- First gear on a coreless motor in a solar toy: 9,000 rpm, 0.06 mN m at most.
- Motor shaft: round steel, 0.8 mm, standing 4.5 mm out of the motor's face. A nose 2.2 mm across covers its first 0.5 mm.
- A fixed wall ends 0.95 mm in front of the motor's face; the pinion must run clear of it.
- It drives a crown wheel of 30 teeth at 3.75:1. The crown's teeth lie 1.7 to 2.7 mm in front of the motor's face. Their tips are 1.55 mm from the shaft's axis and their gullets 2.8 mm.
- It goes on before the motor is put in, and must never slip.
- 100,000 a year.

The ratio fixes eight teeth, and the crown wheel fixes their height. A tip diameter of 5.2 mm stays 0.2 mm off the gullets; a root diameter of 2.6 mm stays 0.25 mm off the crown's tips. It also leaves 0.9 mm of plastic round the shaft.

I make the pinion 3.1 mm long and press it flush with the shaft's end. It then starts 1.4 mm from the motor, clear of the wall by 0.45 mm, and covers the whole width of the crown's teeth. Flush is also a position that needs no gauge.

The bore is a hexagon, 0.77 mm across flats. Six flats grip the round shaft, and the corners give the plastic room to yield, so the thin hub is less likely to split. Holding the torque takes a friction of only 0.06 / 0.4 = 0.15 N. A cone at the mouth finds the shaft.

Acetal is moulded with teeth and bore in one half of the tool, which keeps them concentric.

The model, in build123d:

```python
"""Motor pinion: origin on the shaft's axis, on the end that faces the motor, 1.4 mm in front of the motor's face; z points away from the motor."""

import math
from build123d import *

LEAD_IN = 0.3
STEEL_PRESS = 0.015  # what the bore's flats bear on the steel shaft, on each side; the core is fitted by trial shots
MODULE, PRESSURE_ANGLE = 0.5, 20
SHIFT = 0.4
PINION_ADDENDUM, WHEEL_ADDENDUM, DEDENDUM = 0.9, 1.15, 1.5  # in modules, for gears whose tip and root aren't given; this pinion's are, below
PINION_TEETH = 8
MOTOR_SHAFT_D = 0.8
MOTOR_PINION_L = 3.1
MOTOR_PINION_D = 5.2
MOTOR_PINION_ROOT_D = 2.6
MOTOR_BACKLASH = 0.08


def polar(radius, angle, centre=(0, 0)):
    return (centre[0] + radius * math.cos(math.radians(angle)), centre[1] + radius * math.sin(math.radians(angle)))


def rise(sketch, z0, z1, draft=0, mode=Mode.ADD):
    """Extrudes a sketch from height z0 to z1; it narrows toward z1 by the draft."""
    faces = [Pos(0, 0, z0) * face for face in sketch.faces()]
    faces = [face if face.normal_at().Z * (z1 - z0) > 0 else -face for face in faces]
    return extrude(faces, amount=abs(z1 - z0), taper=draft, mode=mode)


def turned(places, profile, mode=Mode.ADD):
    """Revolves a profile of (diameter, z) about an upright axis at each place."""
    outline = [(0, profile[0][1]), *[(d / 2, z) for d, z in profile], (0, profile[-1][1])]
    section = Face(Wire.make_polygon([(r, 0, z) for r, z in outline]))
    with Locations(*places):
        add(Solid.revolve(section, 360, Axis.Z), mode=mode)


def hexagon(across_flats, at=(0, 0), rotation=0):
    with BuildSketch(mode=Mode.PRIVATE) as shape:
        with Locations(at):
            RegularPolygon(across_flats / 2, 6, major_radius=False, rotation=rotation)
    return shape.sketch


def gear_outline(teeth, shift, thinning=0, tip=None, root=None):
    """Involute teeth, with one centred on +x."""
    alpha, pitch = math.radians(PRESSURE_ANGLE), MODULE * teeth / 2
    base, root = pitch * math.cos(alpha), root or pitch + MODULE * (shift - DEDENDUM)
    tip = tip or pitch + MODULE * (shift + (PINION_ADDENDUM if shift > 0 else WHEEL_ADDENDUM))
    thick = MODULE * (math.pi / 2 + 2 * shift * math.tan(alpha)) - thinning

    def half_angle(radius):
        roll = math.acos(min(base / radius, 1))
        return math.degrees(thick / (2 * pitch) + math.tan(alpha) - alpha - math.tan(roll) + roll)

    start = max(base, root)
    radii = [start, (start + tip) / 2, tip]
    edges = []
    for k in range(teeth):
        at, following = 360 * k / teeth, 360 * (k + 1) / teeth
        up, down = ([polar(r, at + way * half_angle(r)) for r in radii] for way in (-1, 1))
        edges += [Edge.make_three_point_arc(*up), Edge.make_three_point_arc(up[-1], polar(tip, at), down[-1]), Edge.make_three_point_arc(*down[::-1])]
        gap = [polar(root, at + half_angle(root)), polar(root, (at + following) / 2), polar(root, following - half_angle(root))]
        edges.append(Edge.make_three_point_arc(*gap))
        if root < base:
            edges += [Edge.make_line(down[0], gap[0]), Edge.make_line(gap[-1], polar(base, following - half_angle(base)))]
    return Face(Wire(edges))


with BuildPart() as pinion:
    rise(gear_outline(PINION_TEETH, SHIFT, MOTOR_BACKLASH, MOTOR_PINION_D / 2, MOTOR_PINION_ROOT_D / 2), 0, MOTOR_PINION_L)
    rise(hexagon(MOTOR_SHAFT_D - 2 * STEEL_PRESS), 0, MOTOR_PINION_L, mode=Mode.SUBTRACT)  # six flats grip the round shaft
    turned([(0, 0)], [(MOTOR_SHAFT_D + LEAD_IN, 0), (MOTOR_SHAFT_D - LEAD_IN, LEAD_IN)], Mode.SUBTRACT)

result = pinion.part
```
